- Half of the top beam of a small water gate's frame. It joins two tees and guides a sliding rod.
- Datum: the mouth of the inner tee, with x outward along the beam.
- Both tees have JIS K 6743 size 16 taper sockets, 22.4 mm at the mouth, narrowing 1 in 34, 30 deep. The mouths face each other, at x = 0 and x = 97.
- A steel core tube, 16 mm outside, runs through the beam and past both mouths, and carries the bending. Its collar fills the inner tee up to x = -18.
- A vertical 5 mm rod crosses the beam's axis at x = 90 and slides through it. The core has a 7.5 mm hole there, so that the rod clears it. It presses sideways with up to 2 N, and silt must not jam it.
- Outdoors, in sun and muddy water, 0 to 50 °C.
- 6,000 a year.

The sockets settle the stock: PVC VP16 water pipe, 22 mm outside, which solvent cement joins to the tees. A 22 mm pipe wedges in this taper after (22.4 - 22) × 34 = 13.6 mm. I take it 17 deep at each end, just past that point, so the length is 97 + 34 = 131 mm.

The pipe's own bore is nominally 16 mm, too tight for a 16 mm core. Drilling it through to 16.25 lets the core slide in with a film of adhesive and leaves a wall of 2.9 mm.

The rod's hole goes straight through both walls, 107 mm from the inner end. It is 6.5 mm across, which leaves 0.75 mm a side for silt. With 2 N on it, the plain pipe wall is bearing enough. The hole's edge stays 3.75 mm clear of the outer tee's mouth. The pipe is sawn, then drilled in a jig.

The model, in CadQuery:

```python
"""Crossbar: drawn along z from its inner end, so z = 0 is the brief's x = -17; the rod's hole, vertical in use, lies along y."""

import cadquery as cq

WIDTH = 395
PIPE_D = 22
TEE_D = 29
TEE_ARM = 43
TEE_IN = 17  # a pipe is cemented so deep, just past where it wedges; the jig, not the socket, sets the frame's sizes
PIPE_END = TEE_ARM - TEE_IN  # from the tee's middle
SPAN = WIDTH - TEE_D
CROSSBAR_L = SPAN / 2 - 2 * PIPE_END
CROSSBAR_BORE = 16.25
ROD_X = 133
ROD_HOLE = 6.5


bar = cq.Workplane("XY").circle(PIPE_D / 2).circle(CROSSBAR_BORE / 2).extrude(CROSSBAR_L)

# guides a side rod, with room for silt
rod_hole = (
    cq.Workplane("XZ", origin=(0, 0, ROD_X - PIPE_END))
    .circle(ROD_HOLE / 2)
    .extrude(PIPE_D, both=True)
)

result = bar.cut(rod_hole)
```
